- Middle reduction wheel in the gearbox of a leg exoskeleton, which the wearer carries.
- Meshes with a hardened pinion of 17 teeth, module 0.6, 20° pressure angle, at 30.6 mm between centres. The pinion's teeth are 5.7 mm wide.
- Sits on a hardened shaft with a ground seat of 8.02 mm, 5.5 mm long, against a 9.5 mm collar.
- Room: 53.6 mm across and 6 mm deep.
- Must pass 5 N m to the shaft at the peak, in both directions, at 194 rpm.
- Grease lubrication.
- 200 a year.

The centre distance gives 85 teeth, a 5 to 1 step, with a tip diameter of 52.2 mm. The wheel is 5 mm wide, so the pinion overlaps it and the room's depth isn't used up.

A key would cut into an 8 mm shaft, so I rely on the press fit. With an 8 mm bore on the 8.02 mm seat it holds about 11 N m, twice the peak. The bore has to be exact for that, and hardening moves it. The wheel is turned, drilled, hobbed and case-hardened, and the bore is ground last.

The web is thicker than 5 N m needs. Six 11 mm holes on a 30 mm circle take out 22 g, more than a quarter of the wheel. They leave 4 mm between neighbours, over 4 mm of rim under the teeth, and a solid hub 19 mm across to keep the press fit tight.

The part in CadQuery (millimetres):

```python
"""Second wheel."""

import math
import cadquery as cq

SECOND_WHEEL = (0.6, 85, 0)
BACKLASH = 0.04  # of the module, on each wheel
SECOND_WHEEL_Z = (-5.5, -0.5)


def tip_diameter(gear):
    module, count, shift = gear
    return module * (count + 2 + 2 * shift)


def tooth_gaps(gear, z0, z1):
    """The gaps of a 20 degree involute gear, to cut out of its blank; a tooth stands on +X."""
    module, count, shift = gear
    pressure, pitch = math.radians(20), module * count / 2
    base, root, tip = pitch * math.cos(pressure), pitch - module * (1.25 - shift), tip_diameter(gear) / 2 + 0.05
    involute = lambda angle: math.tan(angle) - angle
    half = lambda r: (math.pi / 2 + 2 * shift * math.tan(pressure) - BACKLASH) / count + involute(pressure) - involute(math.acos(min(base / r, 1)))
    polar = lambda r, angle: (r * math.cos(angle), r * math.sin(angle))
    step = 2 * math.pi / count
    rising, falling = ([polar(r, at + way * half(r)) for r in (root, (root + tip) / 2, tip)] for at, way in ((0, 1), (step, -1)))
    gap = (
        cq.Workplane("XY", origin=(0, 0, z0))
        .moveTo(*rising[0])
        .threePointArc(rising[1], rising[2])
        .threePointArc(polar(tip + module / 4, step / 2), falling[2])
        .threePointArc(falling[1], falling[0])
        .close()
        .extrude(z1 - z0)
    )
    return cq.Workplane("XY").polarArray(0, 0, 360, count).eachpoint(gap.val())


SECOND_BORE = 8


def spur_wheel(gear, hole, z0, z1, windows):
    """windows: (pitch circle, diameter) of six holes that lighten it."""
    return (
        cq.Workplane("XY", origin=(0, 0, z0))
        .circle(tip_diameter(gear) / 2)
        .circle(hole / 2)
        .extrude(z1 - z0)
        .edges("%CIRCLE")
        .edges(cq.selectors.RadiusNthSelector(0))
        .chamfer(0.3)
        .cut(tooth_gaps(gear, z0, z1))
        .faces(">Z")
        .workplane(origin=(0, 0, 0))
        .polarArray(windows[0] / 2, 0, 360, 6)
        .hole(windows[1])
    )


SECOND_WINDOWS = (30, 11)

result = spur_wheel(SECOND_WHEEL, SECOND_BORE, *SECOND_WHEEL_Z, SECOND_WINDOWS)
```
